When a life-size robot face talks, people see its upper teeth, and this piece supplies them with their gum. It is fixed on a level floor inside the head by two 2.2 mm screws, 14 mm apart; the datum is midway between them on the floor's top. The floor ends 5 mm ahead of the datum, and the teeth hang down in front of it. Beside the screws a fixed post rises from the floor on each side, its inner face 14.25 mm from the middle. The closed lips leave a slit 1.4 mm high, its middle 6.3 mm below the datum, with a round 2.2 mm hole at each end, 16.9 mm from the middle of the mouth. The lower teeth reach up to 8.1 mm below the datum. Moving lip levers pass 7 mm above the datum and, in the middle of the mouth, 23.7 mm ahead of it. The teeth bite on nothing and carry only their own weight. The yearly need is 100.

Looks decide this piece, since it carries no load. It is one print in tough resin, gum and teeth together, so nothing has to be set by hand.

The gum follows a curved arch, 6.5 mm wide and 5 mm high. Its front reaches 23.25 mm ahead of the screws and its top 5 mm above the floor, so it clears the lip levers in both directions. A 2 mm plate runs back from it over the floor and takes the screws in 2.5 mm holes. It is 27 mm wide, which leaves 0.75 mm to the post on each side.

Eight teeth are enough for what an open mouth shows. They narrow from the middle outward, from 6.8 to 3.3 mm, and thicken from 3.0 to 4.8 mm. Edges are rounded by 1.1 mm. The tips end 5.5 mm below the datum. That is 0.8 mm above the middle of the slit but only 0.1 mm above its upper edge, so closed lips just cover them from straight ahead, but for up to 0.3 mm of the outermost teeth in the round holes at its ends, while from below the tips can show. It leaves 2.6 mm to the lower teeth.

The part in CadQuery (millimetres):

```python
"""Upper teeth. The brief's datum lies at (0, -57, -56); ahead is -Y, up is +Z."""

import cadquery as cq

UP = (0, 0, 1)
SMALL_CLEAR = 2.5
DECK_T = 3
SEAT_TOP = -59
MOUTH_Z = -62.3
JAW_FLOOR = SEAT_TOP
DENTAL_ARCH, TEETH, GUM_W = [(0, -77), (8, -75.8), (14, -72), (16.5, -66.5)], (7.5, 5.5, 5, 4), 6.5  # (x, y); widths from the middle
TEETH_SCREW, PALATE_T = (7, -57), 2


def both(points):
    """A half outline and its mirror image."""
    return [*points, *((-x, y) for x, y in reversed(points) if x)]


def row_of_teeth(gum, bite):
    """A gum between two heights, and its teeth, which run 1.2 past the bite and 1.2 into the gum."""
    arch = cq.Edge.makeSpline([cq.Vector(x, y, 0) for x, y in both(DENTAL_ARCH)[len(DENTAL_ARCH):] + DENTAL_ARCH])
    outline = cq.Wire.assembleEdges([arch]).offset2D(GUM_W / 2)[0]
    row = (
        cq.Workplane("XY")
        .add(outline)
        .toPending()
        .extrude(abs(gum[1] - gum[0]))
        .translate((0, 0, min(gum)))
    )
    for k, width in enumerate(TEETH):
        for side in (1, -1):
            at = 0.5 + side * (sum(TEETH[:k]) + width / 2) / arch.Length()
            centre = arch.positionAt(at) + cq.Vector(0, 0, (gum[0] + bite) / 2)
            tooth = (
                cq.Workplane(cq.Plane(centre, arch.tangentAt(at), UP))
                .box(width - 0.7, 3 + 0.6 * k, abs(gum[0] - bite) + 2.4)
                .edges()
                .fillet(1.1)
            )
            row = row.union(tooth)
    return row


palate = (JAW_FLOOR + DECK_T, JAW_FLOOR + DECK_T + PALATE_T)
plate = (
    cq.Workplane("XY", origin=(0, 0, palate[0]))
    .polyline(both([(7, -76), (13.5, -70), (13.5, TEETH_SCREW[1] + 4)]))
    .close()
    .pushPoints([(s * TEETH_SCREW[0], TEETH_SCREW[1]) for s in (1, -1)])
    .circle(SMALL_CLEAR / 2)
    .extrude(PALATE_T)
)
teeth = row_of_teeth((palate[0], -51), MOUTH_Z + 2).union(plate)

result = teeth
```
